- Sits behind the rear air window of a passive accelerator card. It must stop anything thicker than 6 mm, pass 30 l/s of air and add cooling surface.
- Datum: x from the bracket's outer face, y up from its tongue tips, z from the board's component face.
- Window: 25 (z) × 85 (y), centred on y 73.5, z 18.
- It is soldered to a nickel-plated copper heat spreader, whose top lies at z 11.5 and whose front edge is at x 10.4. The spreader rides on springs.
- A fixed floor lies in front of and below that edge, at z 6.9; the stack must not touch it.
- Room: x 3.2 to 21.7, y 35.3 to 111.7, up to z 30.3.
- It is seen through the window, so it should look dark.
- One a card, 100,000 a year.

Thin plates along the airflow guard the window with little drag, and once soldered to the spreader they also cool. I stamp them from 0.6 mm aluminium 1050 and zip them together. Aluminium doesn't take solder, so they get 5 µm of nickel, then a black coat with the feet masked.

Sixteen vanes at 5 mm pitch span 75.6 mm and leave gaps of 4.4 mm. Beyond the outer vanes the window shows at most 4.7 mm, still under 6 mm.

Each vane is 17.5 mm long and 22.4 mm high, with a step in its lower edge. The rear part stands on the spreader. The front 6.2 mm reaches 4.1 mm further down, to cover the window's foot, and stops 0.5 mm above the floor so that it takes no share of the springs' force.

Flanges as long as the pitch set the spacing at head, foot and step. The foot flange starts 5 mm behind the step, because in the flat blank the step's flange takes that metal.

The model, in CadQuery:

```python
"""Vane stack.

The origin lies at x 3.6, y 111.3, z 7.4 of the brief's datum. Here x runs along the brief's x, y along its z, and z against its y.
The locks that zip the vanes together are left out.
"""

import cadquery as cq

PLATE_Z = 6.9
CHAMBER_T = 3.5
CHAMBER_Z = 8
SPRING_Z = CHAMBER_Z + CHAMBER_T
VANES, VANE_PITCH, VANE_T, VANE_L, VANE_H, VANE_Z = 16, 5, 0.6, 17.5, 22.4, PLATE_Z + 0.5
STEP_L, STEP_H = 6.2, SPRING_Z - VANE_Z
VANE = [(0, 0), (STEP_L, 0), (STEP_L, STEP_H), (VANE_L, STEP_H), (VANE_L, VANE_H), (0, VANE_H)]
VANE_FLANGES = [VANE[1:3], [(STEP_L + VANE_PITCH, STEP_H), VANE[3]], VANE[4:]]  # at the step, the foot that is soldered, and the head
outline = VANE
flanges = VANE_FLANGES
t = VANE_T
pitch = VANE_PITCH
count = VANES

stack = cq.Workplane("XY")
for k in range(count):
    vane = cq.Workplane("XY").workplane(offset=k * pitch).polyline(outline).close().extrude(t)
    stack = stack.add(vane) if k == 0 else stack.union(vane)

for a, b in flanges:
    a, b = cq.Vector(*a), cq.Vector(*b)
    along = (b - a).normalized()
    inward = cq.Vector(-along.y, along.x) * t
    flange = (
        cq.Workplane("XY")
        .polyline([a, b, b + inward, a + inward])
        .close()
        .extrude((count - 1) * pitch + t)
    )
    stack = stack.union(flange)

result = stack
```
